Design the housing that holds motor and reducer in an underwater robot's leg joint. Depths run from its front face.

- Front: a ring pilots 88 mm, 6 mm deep; 2 mm O-ring; four M4 on a 100 mm circle.
- Yoke: bears at 8 mm, with eight M4 and two 4 mm dowels on the same circle. Its two 92 mm eyes reach to 94 mm, and the housing slides in from the front.
- Reducer ring: 85 mm, from 23 to 33 mm, with twelve M4 and two 4 mm dowels on 75 mm.
- Rotor bearing: 42 × 7 mm, from 36 mm.
- Stator: 70 mm, from 50 to 60 mm. A plate clamps it from behind, piloted in the same bore to 70 mm, with three M3 on 75 mm.
- Rear cover: 84 mm spigot with O-ring, widening behind it to 85.52 mm, where four radial M3 sit at 109.5 mm; housing ends at 114 mm.

Peak torque is 176 N m. Oil inside stays within 0.05 MPa of the sea. We need 24 a year.

Every seat is round and on one axis, so this is a turned part in 6061, hard anodised against the sea. The bores step down from both ends to a web that carries the rotor bearing. The front pilot and the reducer's seat are cut in one chucking, which keeps them true to each other.

Because the oil balances the sea, the wall's main load is torque. It runs from the reducer's seat to the flange through the thinnest place, 2.96 mm beside the 86 mm bore: 176,000 / (2π × 44.5² × 2.96) = 4.8 MPa.

The barrel is 91.92 mm across, to slide through the 92 mm eyes. An 8 mm flange of 108 mm takes the screws and dowels. At the rear, the bore opens from 84 to 85.6 mm by a 20° cone. The cover's O-ring passes the radial screw holes without touching them, and is squeezed only beyond them. Those holes are countersunk, so the heads lie below the barrel's surface.

CAD program (build123d, mm):

```python
"""Motor housing. Z runs from front to rear, and the front face lies at Z = 32, so a depth is Z less 32."""

import math
from build123d import *

PITCH = {3: 0.5, 4: 0.7, 5: 0.8, 6: 1, 8: 1.25, 10: 1.5, 12: 1.75}
CLEAR = {3: 3.4, 4: 4.5, 5: 5.5, 6: 6.6, 8: 9, 10: 11, 12: 13.5}
CHAMFER = 0.4  # lead-in on square turned edges, except at steps under 1.28 mm
FIT = 0.04
GLAND_DEPTH = 1.5
GLAND_WIDTH = 2.65


def circle_of(diameter, count, start=0):
    angles = [math.radians(start + 360 * k / count) for k in range(count)]
    return [(diameter / 2 * math.cos(a), diameter / 2 * math.sin(a)) for a in angles]


HEAD_D = 108
BARREL_D = 92
SPLIT_Z = 32
MOUNT_Z = 40
RING_D = 88
RING_END = 38
SPLINE_D = 85
SPLINE_W = 10
SPLINE_Z = 55
SEAT_Z = SPLINE_Z + SPLINE_W
BALL_D = 42
BALL_W = 7
FRONT_BALL_Z = 68
STATOR_D = 70
STATOR_Z = 82
BAY_D = 84
BAY_Z = 102
BARREL_END = 146
SKIRT_SCREW_Z = 141.5
MOUTH_D, MOUTH_Z, MOUTH_LEAD = 85.6, 137, 2.2  # the cover's O-ring passes the screw holes free, and enters its bore by a cone of 20 degrees
TIE_HOLES, MOUNT_HOLES = circle_of(100, 4), circle_of(100, 4, 30) + circle_of(100, 4, 60)
MOUNT_DOWELS = circle_of(100, 2, 45)
MOUNT_DOWEL_D = 4
SPLINE_CIRCLE = 75
SPLINE_HOLES = circle_of(SPLINE_CIRCLE, 12)
SPLINE_DOWELS = circle_of(SPLINE_CIRCLE, 2, 15)
SPLINE_DOWEL_D = 4
SPLINE_DOWEL_HOLE = 7
SPLINE_DOWEL_SEAT = SPLINE_DOWEL_D - 0.02  # reamed under size, since only the press fit keeps them in
BOARD_HOLES = circle_of(75, 3)
SKIRT_ANGLES = (45, 135, 225, 315)
MOTOR_HOUSING = (SPLIT_Z, [(HEAD_D, MOUNT_Z), (BARREL_D - 2 * FIT, BARREL_END)],
                 [(RING_D + 2 * GLAND_WIDTH, SPLIT_Z + GLAND_DEPTH), (RING_D, RING_END), (SPLINE_D + 1, SPLINE_Z), (SPLINE_D, SEAT_Z), (66, SEAT_Z + 1), (BALL_D - 4, FRONT_BALL_Z),
                  (BALL_D, FRONT_BALL_Z + BALL_W), (STATOR_D - 2, STATOR_Z), (STATOR_D + FIT, BAY_Z), (BAY_D, MOUTH_Z), (MOUTH_D, BARREL_END, MOUTH_LEAD)])
DOWN = (Align.CENTER, Align.CENTER, Align.MAX)


def spots(points, z=0, way=1):
    """Places on the level z whose own Z points up (1) or down (-1), toward the screw's head."""
    return [Pos(x, y, z) * Rot(0 if way > 0 else 180, 0, 0) for x, y in points]


def radial(angle, radius, z):
    return Rot(0, 0, angle) * Pos(radius, 0, z) * Rot(0, 90, 0)


def tap_drill(d, pitch):
    steps = 20 if d < 14 else 4
    return round((d - pitch) * steps) / steps


def drill(places, d, depth):
    with Locations(*places):
        Cylinder(d / 2, depth, align=DOWN, mode=Mode.SUBTRACT)


def tap(places, d, depth):
    """Blind threads; the tap drill runs three pitches further."""
    drill(places, d, depth)
    drill(places, tap_drill(d, PITCH[d]), depth + 3 * PITCH[d])


def countersink(places, d, depth, across=None):
    """Clearance holes for ISO 10642 heads."""
    across = across or 2.24 * d
    with Locations(*(p * Pos(0, 0, 0.2) * Rot(0, 0, 40) for p in places)):
        Cone(1, across / 2 + 0.2, across / 2 - 0.8, align=DOWN, mode=Mode.SUBTRACT)
    drill([p * Rot(0, 0, 40) for p in places], CLEAR[d], depth)


def half_section(start, outside, bore, edge=CHAMFER):
    """Corners (radius, z) of a turned piece, up the outside and back down the bore, with its outer corners chamfered."""
    def stairs(steps):
        starts = [start, *(step[1] for step in steps)]
        return [p for (d, z, *cone), z0 in zip(steps, starts) for p in (Vector(d / 2, z0 + sum(cone)), Vector(d / 2, z))]
    corners, out = stairs(outside) + stairs(bore)[::-1], []
    for before, p, after in zip(corners[-1:] + corners, corners, corners[1:] + corners[:1]):
        a, b = before - p, after - p
        if b.cross(a).Z > 0 and abs(a.dot(b)) < 1e-6 and p.X > 0 and min(a.length, b.length) > 3.2 * edge:
            out += [p + a.normalized() * edge, p + b.normalized() * edge]
        else:
            out.append(p)
    return [(p.X, p.Y) for p in out]


def turned(corners, mode=Mode.ADD):
    with BuildSketch(Plane.XZ) as section:
        Polygon(*corners, align=None)
    revolve(section.sketch, Axis.Z, mode=mode)


SKIRT_SINK = 7  # countersinks on the round barrel, so that the heads lie under it
SKIRT_SPOTS = [radial(a, BARREL_D / 2 - FIT, SKIRT_SCREW_Z) for a in SKIRT_ANGLES]

with BuildPart() as housing:
    turned(half_section(*MOTOR_HOUSING))
    drill(spots(MOUNT_HOLES, MOUNT_Z), CLEAR[4], MOUNT_Z - SPLIT_Z)
    drill(spots(TIE_HOLES, MOUNT_Z), 4, MOUNT_Z - SPLIT_Z)
    drill(spots(MOUNT_DOWELS, MOUNT_Z), MOUNT_DOWEL_D, MOUNT_Z - SPLIT_Z)
    tap(spots(SPLINE_HOLES, SEAT_Z, -1), 4, 7)
    drill(spots(SPLINE_DOWELS, SEAT_Z, -1), SPLINE_DOWEL_SEAT, SPLINE_DOWEL_HOLE)
    tap(spots(BOARD_HOLES, BAY_Z), 3, 6)
    countersink(SKIRT_SPOTS, 3, 5, SKIRT_SINK)

result = housing.part
```
